A lifting frame climbs between two 120 mm square posts. It needs solid stops at both ends of its stroke on each post, and on one post two targets for an inductive switch. One part should do all six jobs.

- Datum: the post's centre at floor level; "inward" is toward the other post.
- The frame's 12 mm thick side plate runs 100 to 112 mm inward. Its lower edge must stop at 70 mm, its upper edge at 2695 mm.
- The post's foot plate is 15 mm thick and reaches 110 mm inward.
- Switch: 12 mm diameter, 8 mm range. Its face is 63 mm inward and its axis 100 mm along the frame from the datum. It must respond at heights of 92 and 2012 mm.
- Loads: 3.5 kN downward, 2.3 kN upward.

One length serves all three positions. Standing on the foot plate, a 55 mm block reaches from 15 to 70 mm, where the frame must stop. Welded to the post's inner face, 60 mm from the datum, it reaches to 115 mm and so covers the side plate. Welded to the neighbouring face, it also reaches 115 mm, past the switch's edge at 106 mm.

The block is S235 flat bar, 30 × 20 mm, sawn and welded on. Steel is also what an inductive switch sees best.

The upper stop is the hardest case. The plate pushes 46 mm from the post: 2300 N × 46 mm = 106 N m. With the 30 mm side upright, the section modulus is 3000 mm³ and the stress 35 MPa. The lower stop meets the plate over 30 × 10 mm, which gives 12 MPa if one block takes all 3.5 kN.

The part in CadQuery (millimetres):

```python
"""Stop block, drawn on its own: the origin is the middle of one sawn end, not the post's centre, and the length runs along z."""

import cadquery as cq


def flat(w, h):
    return {"type": "rect", "w": w, "h": h}


FOOT_T = 15
UPRIGHT_Z = 70
STOP_BLOCK = flat(30, 20)

section = STOP_BLOCK
length = UPRIGHT_Z - FOOT_T

result = cq.Workplane("XY").rect(section["w"], section["h"]).extrude(length)
```
